A concrete pump's outlet pipe runs along the side of a truck and needs support near its middle. Design the arm that reaches out to it from the pump's frame.

Distances count outward from the frame's side face, where the arm begins. The pipe's axis is 905 mm out and crosses the arm at right angles, 65 mm above its top. The pipe slopes by 25°, and the arm's top lies parallel to it. A plate holder for the pipe is welded onto that top, from 830 to 955 mm out. Nothing may stand further out than 970 mm, because of the road width. A plastic plug with a 3 mm head closes the arm's outer end.

The pipe, its concrete and part of a hose weigh about 50 kg. Allow three times that for the pump's strokes. Splashed and hosed down daily. Ten a year.

This is a plain cantilever, and a closed box suits it because the pipe's jerks may also twist it. I saw it from 100 x 60 x 8 box in S355, laid flat.

Three times 50 kg is about 1.5 kN at 905 mm, or 1.36e6 Nmm. The box lies turned by the pipe's 25°, so the corner of a 60 x 60 x 4 box stands 37 mm from the neutral axis: 1.36e6 x 37 / 436,000 mm⁴ = 115 N/mm² at the root. S355 bears that three times over, but the weld does not bear it stroke after stroke. Between the weight alone and its triple the stress swings by 77 N/mm², and a fillet weld round a box's end lasts two million strokes at only about 36. The root of that box is loaded to twice what it can bear, so I take the heavier one. The load bends it about both its axes: 1.36e6 x (cos 25° x 30 / 1,071,000 + sin 25° x 37 / 2,440,000) = 43 N/mm², and the swing is 29 N/mm². The weld bears that if its throat is as thick as the wall, 8 mm, all round. The arm gives by 1.5 mm under the triple load and 0.5 mm under the weight alone, where the lighter box gives by 4.0 mm and 1.3 mm.

It is 960 mm long. That carries the whole foot of the pipe's holder, with 5 mm over for the weld, and keeps 10 mm inside the road limit, or 7 mm with the plug's head. Both ends are sawn square, no holes are needed, and paint follows welding.

The box's width asks two things of its neighbours. The plug must be one for 100 x 60 x 8 box, still with a 3 mm head; I ask that of the plug's designer. And the frame's tube is rounded along its lower edge: with the arm's middle at the holder's plate, the box's lowest corner, which is also its most loaded, hangs 6 mm over that rounding. I ask the frame's designer to weld the arm on with its middle 15 mm up the slope from the plate, where that corner stands on the flat. The weld under the corner still runs down onto the rounding, where the usual legs of 11 mm would leave a throat of only 6.5 mm and a swing of 36 N/mm². There I ask for legs of 18 mm along the arm and 12 mm down the tube, which keep the throat at 8 mm. The plate still stands on the flat of the arm's top.

CAD program (build123d, mm):

```python
"""Reducer arm."""

from collections import namedtuple
from build123d import *

X, Y, Z = "X", "Y", "Z"
LEFT = (1, 0, 0)
BACK = (0, 1, 0)
UP = (0, 0, 1)
CUT = Mode.SUBTRACT
Member = namedtuple("Member", "axis width height wall length")  # a sawn box section
BAR = 60
HOPPER_X = (305, 900)
VALVE_WALL_T = 25
VALVE_WALL_X = HOPPER_X[0] - VALVE_WALL_T
HOUSING_SPAN = (920, 1035)
ELBOW_OUT = 150
REDUCER_EYE_HALF = 65
REDUCER_ARM = Member(X, 100, BAR, 8, HOUSING_SPAN[1] + ELBOW_OUT + REDUCER_EYE_HALF - 10 - VALVE_WALL_X)  # laid flat; the weld at its root bears the pump's strokes


def across(axis, at):
    return {X: Plane.YZ.offset(at), Y: Plane.XZ.offset(-at), Z: Plane.XY.offset(at)}[axis]


def push(sketch, axis, start, end, mode=Mode.ADD):
    extrude(across(axis, start) * sketch, amount=end - start, dir={X: LEFT, Y: BACK, Z: UP}[axis], mode=mode)


def pads(axis, start, end, width, height, *centres, radius=0, mode=Mode.ADD):
    with BuildSketch() as sketch:
        with Locations(*centres or [(0, 0)]):
            RectangleRounded(width, height, radius) if radius else Rectangle(width, height)
    push(sketch.sketch, axis, start, end, mode)


def slots(axis, start, end, width, height, *centres, radius=0):
    pads(axis, start, end, width, height, *centres, radius=radius, mode=CUT)


def box_section(axis, start, end, width, height, wall, centre=(0, 0)):
    pads(axis, start, end, width, height, centre, radius=2 * wall)
    slots(axis, start, end, width - 2 * wall, height - 2 * wall, centre, radius=wall)


size = REDUCER_ARM

with BuildPart() as piece:
    box_section(size.axis, 0, size.length, size.width, size.height, size.wall)

result = piece.part
```
